- Job: centre one cheek of a robot's lower arm on its reducer, spread the load of the screws, and hold the outer end bearing of the reducer's input shaft.
- Datum: the cheek's outer face. The cheek is cast aluminium, 8 mm thick here, with a 40 mm bore.
- Behind it, the reducer's output has a 40 mm recess, 2 mm deep, and twelve M4 threads on a 57 mm circle. The screws are class 12.9 and pull about 6.4 kN each.
- Bearing: 12 × 24 × 6 mm, from 3 mm inside to 3 mm outside the datum. Its outer ring must be free to slide. A 14 mm shaft passes behind it.
- A pulley starts 8 mm outside the datum; M4 heads are 4 mm high.
- Torque through the joint: 178 N m at peak.
- Quantity: 1,500 a year.

Without a ring, each screw head would press 6.4 kN onto about 23 mm² of cast aluminium, some 280 N/mm², and sink in. A steel flange 66 mm across and 3 mm thick spreads each head's load, at about 30° to the screw, to a circle 10.5 mm across, which the rim cuts off 4.5 mm from the screw's middle: some 67 mm² round the hole, and about 95 N/mm². The grip is then 12 × 6.4 × 0.15 = 11.5 kN, and the torque asks for 178 / 0.0285 = 6.2 kN.

It is turned from C45, drilled and blackened.

- The flange is 3 mm thick. With 4 mm heads on top, 1 mm is left to the pulley.
- The spigot is 39.96 mm and 9.5 mm long: through the cheek and 1.5 mm into the output's recess, so one diameter lines up both.
- The bearing seat is 24.02 mm and ends 0.5 mm behind the bearing, so the outer ring can slide and nothing preloads the shaft.
- A 21 mm hole behind the seat lets the shaft through.

The model, in FreeCAD:

```python
"""Shoulder ring."""

import math
import FreeCAD as App
import Part
from FreeCAD import Vector

LEAD = 0.5  # lead-in chamfer of seats and spigots
PLAY = 0.04  # a pilot is this much under its bore
CLEAR = {4: 4.5}
SIZE_25 = {"out_pcd": 57, "out_n": 12, "seat": 40}
SEAT_DEPTH = 2
BEARINGS = {"6901": (12, 24, 6)}
SLIP = 0.02
SEATS = {name: (outer + SLIP, wide) for name, (_, outer, wide) in BEARINGS.items()}
END_PLAY = 0.5  # the reducer places its input shaft along the axis; the bearing at the shaft's outer end stands this far off the shoulder in the ring
DRUM_HALF = 70
CHEEK_PAD = 78
CLAMP_THICK = 3


def polar(radius, degrees):
    return radius * math.cos(math.radians(degrees)), radius * math.sin(math.radians(degrees))


def circle_of(z, pcd, count):
    return [Vector(*polar(pcd / 2, 360 * k / count), z) for k in range(count)]


def turned(points):
    """A solid of revolution about z, from (radius, z) corners."""
    corners = [Vector(r, 0, z) for r, z in points]
    face = Part.Face(Part.makePolygon(corners + corners[:1]))
    return face.revolve(Vector(0, 0, 0), Vector(0, 0, 1), 360)


def shank(d):
    return (d - PLAY) / 2


CHEEK_WEB = CHEEK_PAD - DRUM_HALF


def centring_profile(unit):
    outer, wide = SEATS["6901"]
    end, pilot = -CHEEK_WEB - SEAT_DEPTH + 0.5, shank(unit["seat"])
    rim, floor = unit["out_pcd"] / 2 + 4.5, CLAMP_THICK - wide - END_PLAY
    return [
        (outer / 2 - 1.5, end),
        (pilot - LEAD, end),
        (pilot, end + LEAD),
        (pilot, 0),
        (rim, 0),
        (rim, CLAMP_THICK),
        (outer / 2 + LEAD, CLAMP_THICK),
        (outer / 2, CLAMP_THICK - LEAD),
        (outer / 2, floor),
        (outer / 2 - 1.5, floor),
    ]


def centring_holes(unit):
    places = circle_of(-1, unit["out_pcd"], unit["out_n"])
    return [Part.makeCylinder(CLEAR[4] / 2, CLAMP_THICK + 2, p) for p in places]


unit = SIZE_25

ring = turned(centring_profile(unit))
ring = ring.cut(centring_holes(unit))

result = ring
Part.show(result)
```
